A propeller drives water out through the tail of a pool robot. Design the duct round and behind it.

x runs toward the tail, z up from the floor. The pump's axis starts at the motor's face, x = 258, z = 119, and rises 28° toward the tail. s is measured along it.

- The propeller has three blades, 78 across. It fills s = 22 to 43, with a 14 mm hub and a screw head to s = 45.4.
- The outlet in the tail wall is 90.4 wide at z = 180, narrows by 3° a side above and below that, and reaches from z = 111.5 to 214. The wall's outer face is at x = 343.5 at z = 195, and leans toward the nose from there, by 0.8° going down and by about 8° going up.
- A grille closes the outlet. It leaves a pocket on the wall each side, to x = 346, |y| = 56.3, z = 139.3 to 189. Its catches need |y| over 38 below z = 126. The boss for its screw stands on the wall at y = 0, z = 221, 8.6 across, and reaches x = 346.

Flow is 16 m³/h and the propeller's torque 0.25 N m. Water must not run back into the hull. The duct goes in from behind. 30,000 a year.

The duct must pass through the outlet and still hold a 78 mm propeller closely. A bore of 81 mm at the vanes, which opens a little toward the nose, leaves 1.6 to 1.7 mm round the blades. With a wall of 2.4 mm at the vanes, thinning to 1.9 at the ends, the tube is about 87 mm wide at the tail, which passes the outlet with about 1 mm each side.

Behind the propeller, from s = 48, five vanes 1.8 mm thick and 16 mm long take out the swirl. They carry a round centre body that continues the hub. The 0.25 N m puts about 0.25/(5 × 0.024) = 2 N on each. With five vanes behind three blades, no two blades pass a vane at once.

Round the tube a plate fills most of the rest of the outlet. It is notched for the grille's catches. Its play is 0.45 mm at the sides and 0.7 mm at the foot, and above z = 209 it lies up to 0.8 mm outside the wall, which leans away from it there. With the notches that alone would leave about 2.6 cm² open, 5% of the bore, and water would run back into the hull. So a rim 1.6 mm thick lies on the wall as the ears do and laps it by 1.5 mm along the top and sides, with a gap from y = -5 to 5, since the boss of the grille's screw would stop it on its way in. About 1.6 cm², 3% of the bore, then stays open: 0.9 at the notches, 0.6 at the foot and 0.1 at the boss. That would still miss the need, so closed-cell EPDM foam fills these places. A U-shaped piece of 15 mm sheet lies along the foot, 6 mm high so that it stays below the jet, and its ends, 11 mm wide, reach up to z = 130 over the notches. It is slit and pushed over the grille's catches, and the grille squeezes it to between 10 and 12 mm on the plate and the wall. At about 0.03 N/mm² its 8.4 cm² push back with 25 N, which the catches hold. A plug of the same foam, 11 mm wide, 4 high and 6 deep, is pushed in under the boss before the grille goes on. No hole is then left, only a seep where the rim and the ears lie on the wall: 0.1 mm along 24 cm would be 0.24 cm², 0.5% of the bore. Hung by its handle, the robot now drains through the bore alone, so some water stays round the duct until it is set down. An ear each side lies on the tail wall in the grille's pocket, so the grille holds the duct without screws of its own.

It is moulded in polypropylene, and its end is cut to the wall's slant below z = 195. Higher up the end stands as much as 3 mm proud of the wall, inside the grille.

The model, in CadQuery:

```python
"""Flow guide. It is drawn along the pump's axis: its own z is the brief's s, from the motor's face, and its own x is the brief's y."""

import math
import cadquery as cq

SIDES = (-1, 1)
DRAFT = 0.8
LEAN = math.tan(math.radians(DRAFT))

SEAM_BACK = [(103, 100), (140, 121), (190, 151), (233, 170), (280, 179), (365, 180)]
WAIST = [(20, 95), (88, 95), (112, 118), (140, 141), (165, 163), (190, 183), (214, 198), (239, 209), (264, 214), (280, 214.6), (300, 212), (320, 205.4), (345, 195)]
TAIL_X = 343.5
OUTLET = (45.2, 111.5, 214)  # half width at the seam, bottom, top
GRILLE_LUG_Z = 122
GUIDE_EAR = (346, 56, 140, 188)
PUMP, PUMP_SLOPE = (258, 119), math.radians(28)
PROPELLER_HUB_D = 14
GUIDE_BORE, GUIDE_WALL, GUIDE_FROM, GUIDE_VANES_AT, GUIDE_PLAY = 81, 2.4, 24, 48, 0.45
GUIDE_RIM, RIM_GAP = (1.5, 2, 1.6), 5  # rim: its lap on the wall, its reach inside the outlet's edge, its thickness; half its gap under the boss of the grille's screw
TAIL_KNEE, TAIL_LEAN = 195.6, math.tan(math.radians(8))  # from this height up the tail's wall leans toward the nose


def outline(points, plane="XY", offset=0.0):
    """A closed wire through (u, v) or (u, v, corner radius)."""
    flat, corners = [cq.Vector(p[0], p[1]) for p in points], []
    for k, p in enumerate(flat):
        radius = points[k][2] if len(points[k]) > 2 else 0
        if not radius:
            corners.append([p])
            continue
        a, b = (flat[k - 1] - p).normalized(), (flat[(k + 1) % len(flat)] - p).normalized()
        half = a.getAngle(b) / 2
        reach = radius / math.tan(half)
        corners.append([p + a * reach, p + (a + b).normalized() * (radius / math.sin(half) - radius), p + b * reach])
    wire = cq.Workplane(plane).workplane(offset=offset).moveTo(corners[0][-1].x, corners[0][-1].y)
    for corner in corners[1:] + corners[:1]:
        wire = wire.lineTo(corner[0].x, corner[0].y)
        if len(corner) > 1:
            wire = wire.threePointArc((corner[1].x, corner[1].y), (corner[2].x, corner[2].y))
    return wire.close()


def tapered_bar(u0, u1, v0, v1, start, end, draft, inset=0.0):
    """A rectangle drawn out from start to end along z, narrowing by the draft in degrees."""
    width, height = abs(u1 - u0) - 2 * inset, abs(v1 - v0) - 2 * inset
    less = 2 * (end - start) * math.tan(math.radians(draft))
    return (
        cq.Workplane("XY", origin=((u0 + u1) / 2, (v0 + v1) / 2, start))
        .rect(width, height)
        .workplane(offset=end - start)
        .rect(width - less, height - less)
        .loft(ruled=True)
    )


def turned(points):
    """A profile of (radius, height) or (radius, height, corner radius), revolved about z."""
    return outline(points, "XZ").revolve(360, (0, 0), (0, 1))


def to_guide(x, z):
    """The guide's own (y, z) of a point in the product's side view."""
    dx, dz = x - PUMP[0], z - PUMP[1]
    c, s = math.cos(PUMP_SLOPE), math.sin(PUMP_SLOPE)
    return c * dz - s * dx, c * dx + s * dz


def side_prism(points, half_width=200):
    """A polygon in the product's side view, drawn out to both sides, in the guide's own coordinates."""
    return cq.Workplane("YZ").polyline([to_guide(x, z) for x, z in points]).close().extrude(half_width, both=True)


def outlet_half_width(z):
    return OUTLET[0] - abs(z - SEAM_BACK[-1][1]) * math.tan(math.radians(3))


def guide_r(z):
    return GUIDE_BORE / 2 + GUIDE_WALL + (z - GUIDE_VANES_AT) * math.tan(math.radians(0.6))


def tail_wall(z, gap):
    return TAIL_X - LEAN * (WAIST[-1][1] - z) + gap


def behind_tail(gap):
    """All that lies so far behind the tail's wall, or more, in the guide's own coordinates. The wall's lower slant is carried on to the top."""
    return side_prism([(tail_wall(0, gap), 0), (480, 0), (480, 330), (tail_wall(330, gap), 330)])


def behind_leaning_tail(gap):
    """The same, but it follows the wall where that leans toward the nose."""
    knee = tail_wall(TAIL_KNEE, gap)
    return side_prism([(tail_wall(0, gap), 0), (480, 0), (480, 330), (knee - (330 - TAIL_KNEE) * TAIL_LEAN, 330), (knee, TAIL_KNEE)])


def along_pump(half, x):
    """An upright outline at x, given by its half, drawn out along the pump's axis, in the guide's own coordinates."""
    points = [*half, *((-y, z, r) for y, z, r in half[::-1])]
    middle = (x - PUMP[0]) / math.cos(PUMP_SLOPE)
    return outline([(y, to_guide(x, z)[0], r) for y, z, r in points], offset=middle - 36).extrude(72)


def guide_plate():
    """It fills the outlet round the tube, but for its play and its notches. The grille's catches pass through the notches."""
    half_width, low, high = OUTLET

    def edge(z):
        return outlet_half_width(z) - GUIDE_PLAY

    notch = [(edge(GRILLE_LUG_Z + 5), GRILLE_LUG_Z + 5, 0), (GRILLE_LUG_Y - 4.4, GRILLE_LUG_Z + 5, 0), (GRILLE_LUG_Y - 4.4, low + 1.2, 0)]
    half = [(edge(high) - 0.3, high - GUIDE_PLAY, 6), (half_width - GUIDE_PLAY, SEAM_BACK[-1][1], 0), *notch]
    return along_pump(half, TAIL_X - GUIDE_WALL).intersect(behind_tail(0.3 - GUIDE_WALL))


def guide_ear(side):
    """An ear that lies on the tail's wall, under the grille."""
    back, reach, low, high = GUIDE_EAR
    x = back - 1.5
    middle = (x - PUMP[0]) / math.cos(PUMP_SLOPE)
    ear = tapered_bar(side * 41.9, side * reach, to_guide(x, low)[0], to_guide(x, high)[0], middle - 36, middle + 36, DRAFT, -36 * LEAN)
    return ear.intersect(behind_tail(0.05)).cut(side_prism([(back, 50), (450, 50), (450, 300), (back, 300)], 80))


def guide_rim(side):
    """Half of the rim that laps the tail's wall round the outlet, down to the notch. Foam fills the notches, the foot and the gap between the halves."""
    (half_width, _, high), (lap, hold, thick), foot = OUTLET, GUIDE_RIM, GRILLE_LUG_Z + 5

    def within(grow, low):
        half = [(outlet_half_width(high) + grow, high + grow, 6 + grow), (half_width + grow, SEAM_BACK[-1][1], 0), (outlet_half_width(low) + grow, low, 0)]
        return along_pump(half, TAIL_X - (high + lap - TAIL_KNEE) * TAIL_LEAN)

    one_side = cq.Workplane("XY").box(60 - RIM_GAP, 120, 140, centered=(True, True, False)).translate((side * (60 + RIM_GAP) / 2, 0, 0))
    lying = within(lap, foot).intersect(behind_leaning_tail(0.05)).intersect(one_side)
    return lying.cut(behind_leaning_tail(0.05 + thick)).cut(within(-hold, foot - 20))


GRILLE_LUG_Y = outlet_half_width(GRILLE_LUG_Z) - 0.2

r, start, vanes, far = GUIDE_BORE / 2, GUIDE_FROM, GUIDE_VANES_AT, 135
taper = math.tan(math.radians(1))
vane = tapered_bar(5, r + 1.2, -0.9, 0.9, vanes, vanes + 16, 0.55)

guide = turned([(r + (vanes - start) * taper / 1.6, start), (guide_r(start), start), (guide_r(far), far), (r + (far - vanes) * taper, far), (r, vanes)])
guide = guide.union(turned([(0, vanes), (PROPELLER_HUB_D / 2, vanes), (PROPELLER_HUB_D / 2 - 0.4, vanes + 17, 12), (0, vanes + 27)]))
for k in range(5):
    guide = guide.union(vane.rotate((0, 0, 0), (0, 0, 1), 90 + 72 * k))
guide = guide.union(guide_plate().cut(cq.Workplane("XY").circle((GUIDE_BORE + 3.6) / 2).extrude(far)))

guide = guide.cut(turned([(0, vanes - 1), (5.2, vanes - 1), (4.8, vanes + 16), (0, vanes + 23)]))
guide = guide.cut(behind_tail(0.3))

for side in SIDES:
    guide = guide.union(guide_ear(side)).union(guide_rim(side))

result = guide
```
